After winding, each slot of our stator holds two coils of different phases with a gap between them, and its mouth is open towards the rotor. One piece should close the mouth and part the phases. It slides in from the end; 120,000 a year are needed.

Datum: the film surface on the backs of the slot's lips, z outward from the axis.

- Stack: 57 mm long. The coils' ends reach 4.7 mm beyond it at both ends.
- Mouth: 1.8 mm wide between film flaps that stand out 1.7 mm past each end of the stack. The stator's bore, where the rotor turns, is 2.25 mm below the datum.
- Coils: 4.8 mm apart at the datum, and further apart above it.
- Slot roof: film at z = 5.2 on the centre line.

The voltage comes from a 325 V bus, temperatures reach 155 °C, and varnish will fix the piece in place.

The wedge is an upside-down T. Its base, 3.8 mm wide and 0.9 mm thick, spans the 1.8 mm mouth and leaves 0.5 mm to the coil on each side. A web 0.9 mm thick rises to z = 5.0 and parts the phases up to 0.2 mm below the roof's film.

Below the base a nose 1.6 mm wide sits between the film flaps with 0.1 mm of play a side. It keeps the wedge central, and at 0.45 mm deep it stays well clear of the rotor.

The base is 66.4 mm long, so it reaches as far as the coils' ends. Its corners are chamfered by 0.9 mm and the web's ends are round, to slide past the wire without catching.

PPS-GF40 stands the heat and stays stiff in so thin a section. Injection moulding gives all three ribs in one shot, with slight draft away from the base.

The model, in CadQuery:

```python
"""Slot wedge. Its base closes the mouth, its nose lies between the liner's flaps and its web parts the two phases. y runs along the slot, z outward from the lips."""

import math
import cadquery as cq

STACK_L = 57
STEEP_DRAFT = 5  # on the shallow nose
SHOE_BACK = 18.4
SLOT_BOTTOM, SLOT_ROOF_ANGLE = 23.6, 11
SLOT_MOUTH = 2.2
LINER_T = 0.2
LINER_OUT = 1.7
CAP_DRAFT = 1
SADDLE_H = 2.2
COIL_BUILD = 2.5
WEDGE_W, WEDGE_T, WEDGE_PLAY = 3.8, 0.9, 0.1

WEDGE_L = STACK_L + 2 * (SADDLE_H + COIL_BUILD)

roof_peak = (SLOT_BOTTOM - LINER_T) / math.cos(math.radians(SLOT_ROOF_ANGLE))
web = roof_peak - (SHOE_BACK + LINER_T) - 2 * WEDGE_PLAY

base = cq.Sketch().rect(WEDGE_W, WEDGE_L).vertices().chamfer(WEDGE_T).reset()
blade = (
    cq.Workplane("XY", origin=(0, 0, WEDGE_T))
    .slot2D(WEDGE_L - WEDGE_T, WEDGE_T, 90)
    .extrude(web - WEDGE_T, taper=CAP_DRAFT / 2)
)
nose = (
    cq.Workplane("XY")
    .slot2D(STACK_L + 2 * LINER_OUT, SLOT_MOUTH - 2 * (LINER_T + WEDGE_PLAY), 90)
    .extrude(-WEDGE_T / 2, taper=STEEP_DRAFT)
)

# the fillet runs round the foot of the blade
foot = cq.selectors.BoxSelector(
    (-WEDGE_T, -WEDGE_L / 2 + WEDGE_T / 4, WEDGE_T - 0.1),
    (WEDGE_T, WEDGE_L / 2 - WEDGE_T / 4, WEDGE_T + 0.1),
)
wedge = (
    cq.Workplane("XY")
    .placeSketch(base)
    .extrude(WEDGE_T, taper=CAP_DRAFT)
    .union(blade)
    .edges(foot)
    .fillet(WEDGE_T / 3)
    .union(nose)
)

result = wedge
```
